When the operator of a band saw swings the bow to an angle, he reads it on a bright, curved scale that turns under the fixed table. This part marks the reading. Datum: the midpoint between two M4 threads, 12 mm apart on a level line in the table's upright front face.
- The scale's upper edge is 12 mm below the datum, and its face lies 4.3 mm behind the table's face.
- Its radius is 70.8 mm, so one degree measures 1.24 mm. The degree marks run 4 mm down from the upper edge.
- The zero must be adjustable by about 0.2° after the blade has been squared.
- A length stop slides up to the same face. Its hub comes down to 8 mm above the datum.
- Wiping rags and fingers may catch it with 10 N.
- Coolant and chips.
- 2,000 a year.

A flat piece of sheet does this job, cut by laser from 1.52 mm DC01 and blackened, which shows up against a bright scale.

The tip is 0.8 mm wide. That is less than the 1.24 mm between degree marks, so it can single out one of them. It ends 8 mm below the screws, 4 mm above the marks. A tip that reached 16 mm down, level with the foot of the degree marks, would hide the mark that it should show: it would cover all 4 mm of it, and be 7.9 mm wide at the scale's upper edge. The body ends straight, 5 mm below the screws, and the point leaves it 6.1 mm wide, with an angle of 83°. If its sides ran to the body's corners, the point would have 148°, too blunt to single out a mark. Its front stands 5.8 mm off the scale, so an operator who looks down at 45° sees it end 13.8 mm below the screws, with 2.2 mm of the mark still in sight.

Above the screws the plate stops after 5 mm, which leaves 3 mm to the hub of the length stop. The body is 22 mm wide and keeps 2.75 mm of metal beside each hole.

The holes are 4.5 mm for M4 screws. The play of 0.25 mm each way shifts the reading by 0.2°, enough to set the zero without slots.

A rag that catches the tip with 10 N bends the plate across the holes, where 13 mm of width remains: 10 x 8 / 5 mm³ = 16 N/mm². The root of the point, 6.1 mm wide, takes 10 x 3 / 2.35 mm³ = 13 N/mm². It springs back.

The model, in build123d:

```python
"""Pointer. Its back lies on the table's front face, y = 0, and its front faces -y; the datum between the threads is at x = -4, z = -49."""

from build123d import *

CUT = Mode.SUBTRACT
SHEET_THIN = 1.52
CLEAR = {3: 3.4, 4: 4.5, 5: 5.5, 6: 6.6, 8: 9, 10: 11, 12: 13.5}
POINTER_X, POINTER_Z, POINTER_PITCH = -4, -49, 12


def across(axis, start, end, frame):
    low, high = sorted((start, end))
    plane = {"X": Plane.YZ.offset(low), "Y": Plane.XZ.offset(-high), "Z": Plane.XY.offset(low)}[axis]
    return Plane(frame * plane.location) if frame else plane


def outline(points, radius=0):
    """A polygon as a face; a third number in a point is that corner's radius."""
    flat = [p[:2] for p in points]
    area = sum(a[0] * b[1] - a[1] * b[0] for a, b in zip(flat, flat[1:] + flat[:1]))
    face = Face(Wire.make_polygon(flat if area > 0 else flat[::-1]))
    for p in points:
        if r := p[2] if len(p) > 2 else radius:
            face = face.fillet_2d(r, [face.vertices().sort_by_distance((*p[:2], 0))[0]])
    return face


def prism(axis, points, start, end, mode=Mode.ADD, radius=0, frame=None):
    with BuildSketch(across(axis, start, end, frame)) as section:
        add(outline(points, radius))
    extrude(section.sketch, abs(end - start), mode=mode)


def boss(axis, d, start, end, places=((0, 0),), mode=Mode.ADD, frame=None):
    with BuildSketch(across(axis, start, end, frame)) as section:
        with Locations(*places):
            Circle(d / 2)
    extrude(section.sketch, abs(end - start), mode=mode)


def holes(axis, d, start, end, places=((0, 0),), frame=None):
    boss(axis, d, start, end, places, CUT, frame)


def both_sides(half, middle=0):
    """A section that is symmetric in its first coordinate, from its right half."""
    return [(middle + p[0], *p[1:]) for p in half] + [(middle - p[0], *p[1:]) for p in half[::-1]]


POINTER_SCREW_XZ = [(POINTER_X + side * POINTER_PITCH / 2, POINTER_Z) for side in (-1, 1)]

with BuildPart() as pointer:  # its tip ends above the scale's marks, so that they stay in sight
    prism("Y", both_sides([(0.4, POINTER_Z - 8), (3.05, POINTER_Z - 5), (11, POINTER_Z - 5), (11, POINTER_Z + 5)], POINTER_X), -SHEET_THIN, 0)
    holes("Y", CLEAR[4], -SHEET_THIN, 0, POINTER_SCREW_XZ)

result = pointer.part
```
